- Gripping surface of a robot finger's last link.
- The link is a flat blade, 4 mm thick. Datum: its pivot. From a rounded end of radius 4.5 mm there, it tapers to a radius of 2.5 mm centred 21 mm out and 1.5 mm toward the back.
- The pad must cover the outer half of the blade's gripping edge, and its end.
- Grip force: about 3 N at most.
- The finger has some side play, and an opposing fingertip must still meet the pad.
- Neighbouring fingers stand 20 mm apart.
- Objects are dry and may be smooth.
- 25 a year.

The pad needs friction and some give under only 3 N, which soft natural rubber offers. A mould for 25 pieces a year wouldn't pay. The shape is the same all through its width, so it is cut by water jet from 10 mm sheet, and the sheet's thickness becomes the pad's width. A laser would char the cut faces, and here those are the ones that grip and take the adhesive.

At 10 mm it stands 3 mm past the blade on each side, so two tips still meet when the fingers lean. It leaves 10 mm to the next finger's pad.

The inner outline copies the blade's edge, which gives a close seat for adhesive and locates the pad without measuring. The rubber is nearly 5 mm thick at its fullest, 13.5 mm from the pivot, and 3.5 mm at the end. It wraps round the blade's tip, so a fingertip that meets a table touches with rubber first.

CAD program (build123d, mm):

```python
"""Tip pad. Rubber along the inner edge of a tip and round its end, wider than the digit's side play."""

import math
from build123d import *

EYE = 4.5
TIP = 27
TIP_PAD = 10


def lever(a, ra, b, rb):
    """Two eyes and the web between them."""
    a, b = Vector(a), Vector(b)
    lean = math.degrees(math.acos((ra - rb) / (b - a).length))
    left, right = ((b - a).normalized().rotate(Axis.Z, turn) for turn in (lean, -lean))
    with BuildSketch() as flat:
        with BuildLine():
            ThreePointArc(a + left * ra, a - (b - a).normalized() * ra, a + right * ra)
            Line(a + right * ra, b + right * rb)
            ThreePointArc(b + right * rb, b + (b - a).normalized() * rb, b + left * rb)
            Line(b + left * rb, a + left * ra)
        make_face()
    return flat.sketch


def tip_blade():
    return lever((0, 0), EYE, (TIP - 6, -1.5), 2.5)


with BuildPart() as pad:
    with BuildSketch():
        add(lever((TIP / 2, 2), 5, (TIP - 3.5, 0), 3.5))
        add(tip_blade(), mode=Mode.SUBTRACT)
    extrude(amount=TIP_PAD)

result = pad.part
```
